Two driven rollers stretch the film in a pallet wrapper. This part is the body of each roller, between its two journals.

- Film 500 wide runs on a polyurethane sleeve with a 60.1 bore, glued on over the full length of 516.
- Each journal has a solid plug, 56.06 across and 25 long, which must end flush with the roller's end and run true with the other.
- The film loads the roller with up to 400 N, spread along it. A bow of more than 0.1 mm would let the film wander.
- Torque: the drive gives the fast roller 4.3 N m, with peaks of 10. The slow roller is geared down 2.5 to 1 from it, and can take up to 25.
- No weld may distort it, because it turns at up to 375 rpm.
- Indoor use; 400 a year.

A tube is stiff for its mass, and stock of 60 x 3 mm already has the sleeve's diameter. It is S235, cut to 516, zinc plated, and only then bored to 56 at both ends, 25 deep. Some 0.008 of zinc in the bores would tighten the press fit by 0.016, and take the wall past its yield. The step down to the 54 bore is a shoulder that stops each plug flush.

As a simple beam it bows by 5 x 400 x 516³ / (384 x 206,000 x 218,800) = 0.016 mm, well inside the limit.

The plugs are pressed in with 0.06 mm of interference, so there is no weld to pull the roller out of true. Around them the wall is 2 mm and is stretched to about 0.06 / 56 x 206,000 = 220 MPa. That is close to the yield of S235, and is the price of the thin wall. The grip is roughly 15 MPa, good for some 200 N m against a peak of 25. A 0.5 chamfer leads each plug in.

The part in FreeCAD (millimetres):

```python
"""Roller tube."""

import FreeCAD as App
import Part
from FreeCAD import Vector

ROLLER_TUBE = 60
ROLLER_WALL = 3
PLUG_D = 56
PLUG_L = 25
DOOR_Z = (512, 1039)
DOOR_T = 3
IDLER_SPACER = 2.5
IDLER_Z = (DOOR_Z[0] + DOOR_T, DOOR_Z[1] - DOOR_T)
ROLLER_Z = (IDLER_Z[0] + IDLER_SPACER, IDLER_Z[1] - IDLER_SPACER)  # the roller stands 8 past each edge of the film


def both(corners, index=0):
    """A half outline and its mirror image."""
    return [*corners, *[tuple(-v if k == index else v for k, v in enumerate(c)) for c in corners[::-1]]]


def turned(profile):
    """Revolves (diameter, z) corners about z."""
    points = [Vector(d / 2, 0, z) for d, z in profile]
    face = Part.Face(Part.makePolygon(points + points[:1]))
    return face.revolve(Vector(0, 0, 0), Vector(0, 0, 1), 360)


length = ROLLER_Z[1] - ROLLER_Z[0]
chamfer = 0.5
half = [
    (ROLLER_TUBE, length / 2),
    (PLUG_D + 2 * chamfer, length / 2),
    (PLUG_D, length / 2 - chamfer),
    (PLUG_D, length / 2 - PLUG_L),
    (ROLLER_TUBE - 2 * ROLLER_WALL, length / 2 - PLUG_L),
]

result = turned([(d, z + length / 2) for d, z in both(half, 1)])
Part.show(result)
```
